- Frame under a robot vacuum's brush roller. Owners remove it by hand, without tools, to clear hair.
- Datum: floor below the roller's axis, on the robot's centre line; x forward, y left, z up.
- Roller: axis at z 19, bristle radius 20.8, y -79 to 76.5.
- Window in the robot's underside (z 10): x ±28, y -84.3 to 88, and on to y 101.8 within x ±14.5. Beyond y -84 a gearcase hangs down to z 6.4. Upright walls at x ±28 end at z 20. The roller's housing begins at z 11.
- Finger recesses behind the rear wall, open through it into the window: y ±43.5 to ±56.5, up to z 15.
- The roller's left bearing sits in a loose block, y 80 to 91, underside at z 12. The guard must hold it up and in.
- Crossing a sill, the robot's 25 N may rest on it.
- 50,000 a year.

Hair is cleared often, so the guard clips on, and it is moulded in ABS, a poorer spring than acetal, but good enough for clips that bend as little as these and are at rest when shut.

The plate lies between z 8.8 and 11. Its mouth is 40 mm long, just over the 38 mm that the bristles span at z 11, and 161 mm wide. At both ends of the mouth a skid goes down to z 5.8 with sloped ends, so the robot slides over a sill. The plate's front edge is a ramp too.

Four hooks, 10 mm wide, reach 0.6 mm over the window's walls. The front pair only hangs there. The rear pair stands on arms 1.6 mm thick, cut free by 1.2 mm slits. Two fingers press them forward and the guard swings down. The hook sits 24 mm from the arm's root, so 0.6 mm of movement strains it by 3 x 1.6 x 0.6 / (2 x 24²) = 0.25%.

A pad at z 12 holds the bearing block up, and a rib beyond it stops it sliding out.

CAD program (CadQuery, mm):

```python
"""Roller guard. Two fingers press the rear hooks free; the guard then swings down off its front hooks. Its skids close the mouth's ends, and lift the gearcase over sills.
Here x = 0 lies 32 mm ahead of the roller's axis, which is at x = -32; y and z are as in the brief."""

import cadquery as cq

WALL = 2
DRAFT, STEEP, SHUT_OFF = 1, 0.6, 3  # usual draft, that of tall walls, and that of edges along which steel shuts on steel
PLAY = 0.3
FLOOR = 10
ROLLER_X, ROLLER_R, ROLLER_ENDS = -32, 19, (-79, 76.5)
CHAMBER_ENDS = (-82, 85.5)
CHAMBER_Z = 11
BLOCK_W = 14
BLOCK_Y = 80
BLOCK_L = 11
ROLLER_HOLE, CURB_Z = (-60, -4, -84.3, 88), 20
GUARD_Z, GUARD_MOUTH, SNAPS_Y, SNAP_W, SNAP_T, BARB = 8.8, 40, (-50, 50), 10, 1.2, 0.6
MOUTH_ENDS, SKID_Z, SKID_T = (ROLLER_ENDS[0] - 2.6, ROLLER_ENDS[1] + 2.8), 5.8, 2.4
RELEASE_ROOT = 26
RELEASE_T = 1.6
RELEASE_SLIT = 1.2
RELEASE_Z = 17


def block(x0, x1, y0, y1, z0, z1, taper=0, r=0):
    """A rectangle extruded from z0 to z1; it narrows on the way by the draft angle, and r rounds its corners."""
    sketch = cq.Sketch().rect(abs(x1 - x0), abs(y1 - y0))
    if r:
        sketch = sketch.vertices().fillet(r)
    return (
        cq.Workplane("XY", origin=((x0 + x1) / 2, (y0 + y1) / 2, z0))
        .placeSketch(sketch)
        .extrude(z1 - z0, taper=taper)
    )


END_WALL = CHAMBER_ENDS[0] - WALL
MOUTH_REAR, RELEASE_X, RELEASE_END = ROLLER_X - GUARD_MOUTH / 2, ROLLER_HOLE[0] + PLAY, SNAPS_Y[1] + SNAP_W / 2
BARB_TOP = CURB_Z + BARB + 0.5

top, front = CHAMBER_Z, ROLLER_HOLE[1] - PLAY


def plate(z):
    """The guard's outline, from its top down to z."""
    tab = block(ROLLER_X - 14.5 + PLAY, ROLLER_X + 14.5 - PLAY, 0, 101.8 - PLAY, top, z, STEEP, 2)
    return block(RELEASE_X, front, END_WALL, ROLLER_HOLE[3] - PLAY, top, z, STEEP, 2).union(tab)


guard = plate(GUARD_Z)
for y0, y1 in ((END_WALL, MOUTH_ENDS[0] + 1), (MOUTH_ENDS[1] - 1, MOUTH_ENDS[1] + SKID_T)):
    skid = (
        cq.Workplane("XZ", origin=(0, y1, 0))
        .polyline([(RELEASE_X + 2, GUARD_Z), (ROLLER_X - 18, SKID_Z), (ROLLER_X + 14, SKID_Z), (front - 3, GUARD_Z)])
        .close()
        .extrude(y1 - y0)
        .edges("|Y")
        .edges("<Z")
        .fillet(4)
    )
    guard = guard.union(skid.intersect(plate(SKID_Z)))

ramp = (
    cq.Workplane("XZ")
    .polyline([(front - 3, GUARD_Z), (front, GUARD_Z), (front, FLOOR)])
    .close()
    .extrude(100, both=True)
)
guard = (
    guard.cut(ramp)  # the leading edge is a ramp
    .cut(block(MOUTH_REAR, MOUTH_REAR + GUARD_MOUTH, *MOUTH_ENDS, SKID_Z, top, STEEP, 2))
    .cut(block(RELEASE_X, front, *MOUTH_ENDS, SKID_Z, GUARD_Z, STEEP))
    .union(block(ROLLER_X - 5, ROLLER_X + 5, BLOCK_Y + 1, BLOCK_Y + BLOCK_L, top, ROLLER_R - BLOCK_W / 2))  # holds the bearing block up
    .union(block(ROLLER_X - 5, ROLLER_X + 5, BLOCK_Y + BLOCK_L + 0.1, BLOCK_Y + BLOCK_L + 2.1, top, ROLLER_R, DRAFT))  # and keeps it from sliding
)

slit = RELEASE_X + RELEASE_T
for s in (1, -1):
    guard = (
        guard.cut(block(slit, slit + RELEASE_SLIT, s * RELEASE_ROOT, s * (RELEASE_END + RELEASE_SLIT), GUARD_Z, top))
        .cut(block(RELEASE_X - 1, slit, s * RELEASE_END, s * (RELEASE_END + RELEASE_SLIT), GUARD_Z, top))
        .union(block(RELEASE_X, slit, s * (RELEASE_ROOT - 4), s * (RELEASE_END - SNAP_W + 1), top, RELEASE_Z, STEEP))
    )

for wall, way, under in (
    (ROLLER_HOLE[0], 1, [(-BARB, CURB_Z + 0.1), (PLAY - 0.1, CURB_Z + 0.1)]),
    (ROLLER_HOLE[1], -1, [(-BARB, CURB_Z + BARB + 0.1), (PLAY - 0.1, CURB_Z - 0.1)]),
):
    hook = [
        (PLAY, top),
        (PLAY + SNAP_T + 0.1, top),
        (PLAY + SNAP_T - 0.15, CURB_Z + 3),
        (0.6, CURB_Z + 3),
        (-BARB, BARB_TOP),
        *under,
    ]
    for y in SNAPS_Y:
        snap = (
            cq.Workplane("XZ", origin=(0, y, 0))
            .polyline([(wall + way * x, z) for x, z in hook])
            .close()
            .extrude(SNAP_W, both=True)
            .intersect(block(wall - 3, wall + 3, y - SNAP_W / 2, y + SNAP_W / 2, top, CURB_Z + 3, SHUT_OFF))
        )
        guard = guard.union(snap)

result = guard
```
